A pool robot's pump motor, 48 mm across, goes into the dry box from outside, through a sloping wall that leans 45 degrees to the draw of the box's mould; this part makes the sealed seat for it. Measured along the pump's axis from the joint face, the motor's flange is 62 mm across, with a spigot 52 mm across that reaches 4.5 mm inward, a 2 mm O-ring round it and four 2.9 mm screws at 34 mm radius, the first 54 degrees from the cross axis; the pump's duct stands on the same plane, on two feet 43 mm either side, each held by a 2.9 mm screw. The PC-ABS wall's outer face lies 8 mm inward and is 4 mm thick, with a 54 mm hole. The joint must hold 25 kPa of water for good; 20,000 a year.

An accurate O-ring bore at 45 degrees would need a slanting slide in the box's mould. As a separate piece it is moulded straight along its own axis. It uses the box's flame-retardant PC-ABS, so the two weld.

A 2.5 mm plate lies on the slope, and a neck enters the 54 mm hole with 0.1 mm to spare and centres it. A ridge 0.3 mm high on a 56 mm circle melts into a closed weld. Outside pressure, about 60 N over that circle, pushes the plate onto the wall and not off it.

The mouth leaves 1.55 mm for the 2 mm O-ring, a squeeze of 22 %. Behind it the bore guides the spigot, then narrows to 49.2 mm, which passes the motor with 0.6 mm all round. The six screw holes lie outside the weld, so they cannot leak into the box.

The model, in build123d:

```python
"""Pump seat. Welded into the housing's slope. The pump's motor goes in through it from outside.."""

from math import radians, tan
from build123d import *

WALL = 2.5
DRAFT = 1
FINE_DRAFT = 0.5
WELD_SINK = 0.3  # welded pieces are drawn standing on their energy directors, before the weld sinks them so far
PILOT = {2.9: 2.4, 3.5: 2.9, 4.2: 3.4}  # cored holes for tapping screws
SEAT_DEPTH = 8
MOTOR_WALL = 4
PUMP_WINDOW = 54
LEG_X = 43
PUMP_MOTOR_D = 48
PUMP_FLANGE_R = 31
PUMP_EAR_R = 34
PUMP_EAR_ANGLE = 54
PUMP_SPIGOT_R = 26
SPIGOT_DEPTH = 4.5
HERE = (Location(),)
CUT = Mode.SUBTRACT


def lean(height, angle=DRAFT):
    return abs(height) * tan(radians(angle))


def outline(*points, r=0):
    with BuildSketch() as sketch:
        with BuildLine():
            Polyline(*points, close=True)
        make_face()
        if r:
            fillet(sketch.vertices(), r)
    return sketch.sketch


def stadium(w, h, x=0, y=0):
    with BuildSketch() as sketch:
        with Locations((x, y)):
            SlotOverall(w, h) if w > h else Circle(h / 2)
    return sketch.sketch


def spots(points, z=0):
    return [Pos(x, y, z) for x, y in points]


def pairs(points):
    return [(side * x, y) for side in (1, -1) for x, y in points]


def ring(count, r=0, start=0):
    return [Rot(Z=start + k * 360 / count) * Pos(r, 0) for k in range(count)]


def pattern(solid, at, both, mode):
    """Adds a feature at each place; both: on the right side too."""
    copies = [place * s for place in at for s in solid.solids()]
    add(copies + [copy.mirror(Plane.YZ) for copy in copies if both], mode=mode)


def pad(sketch, start, end, draft=0, along="z", at=HERE, both=False, mode=Mode.ADD):
    """Extrudes a sketch from start to end, narrowing by the draft. The sketch is (x, y), (y, z) along x, or (x, z) along y."""
    plane, sign = {"z": (Plane.XY, 1), "x": (Plane.YZ, 1), "y": (Plane.XZ, -1)}[along]
    solids = [extrude(face, abs(end - start), taper=draft, mode=Mode.PRIVATE) for face in sketch.faces()]
    solids = [solid if solid.center().Z * sign * (end - start) > 0 else solid.mirror(Plane.XY) for solid in solids]
    pattern(Compound(solids), [place * Location(plane.offset(sign * start)) for place in at], both, mode)


def turn(*points, at=HERE, both=False, mode=Mode.ADD):
    """Revolves a profile of (radius, height)."""
    pattern(revolve((Plane.XZ * outline(*points)).faces(), Axis.Z, mode=Mode.PRIVATE), at, both, mode)


def post(d, start, end, draft=FINE_DRAFT, **where):
    """A boss, pin or cored hole, d across at start."""
    turn((0, start), (d / 2, start), (d / 2 - lean(end - start, draft), end), (0, end), **where)


def hole(d, start, end, lead=0, draft=0, **where):
    """A hole with a lead-in chamfer at start."""
    mouth = [(d / 2 + lead, start), (d / 2, start + (lead if end > start else -lead))] if lead else [(d / 2, start)]
    turn((0, start), *mouth, (d / 2 - lean(end - start, draft), end), (0, end), mode=CUT, **where)


def pilot(screw, start, end, **where):
    """The cored hole for a tapping screw."""
    hole(PILOT[screw], start, end, 0.3, FINE_DRAFT, **where)


def weld_ridge(path, z, way):
    """An energy director along a closed path, which is a function of how far it is grown."""
    pad(path(0.4) - path(-0.4), z, z + way * WELD_SINK, 40)


PUMP_EARS = ring(4, PUMP_EAR_R, PUMP_EAR_ANGLE)


def o_ring_mouth(r):
    """The mouth of a bore for a spigot of radius r, with the room that squeezes a 2 mm O-ring by 22 %."""
    return (0, 0), (r + 2, 0), (r + 1.55, -0.5), (r + 1.55, -3), (r + 0.2, -3)


legs, under, bottom, bore = spots(pairs(((LEG_X, 0),))), WELD_SINK - SEAT_DEPTH, -SEAT_DEPTH - MOTOR_WALL, PUMP_MOTOR_D / 2 + 0.6
with BuildPart() as seat:
    pad(stadium(2 * LEG_X + 11, 2 * PUMP_FLANGE_R + 5), under, under + WALL)
    turn((0, under), (PUMP_WINDOW / 2 - 0.1, under), (PUMP_WINDOW / 2 - 0.15, bottom + 0.5), (PUMP_WINDOW / 2 - 0.6, bottom), (0, bottom))
    post(2 * PUMP_FLANGE_R, under, 0, DRAFT)
    pad(stadium(10, 7, -1.5), under, 0, DRAFT, at=PUMP_EARS)
    post(7, under, 0, DRAFT, at=legs)
    turn(*o_ring_mouth(PUMP_SPIGOT_R), (PUMP_SPIGOT_R + 0.1, -SPIGOT_DEPTH - 0.5), (bore + 0.1, -SPIGOT_DEPTH - 1.5), (bore, bottom), (0, bottom), mode=CUT)
    pilot(2.9, 0, -SEAT_DEPTH, at=PUMP_EARS + legs)
    weld_ridge(lambda grow: stadium(0, PUMP_WINDOW + 2 + 2 * grow), under, -1)

result = seat.part
```
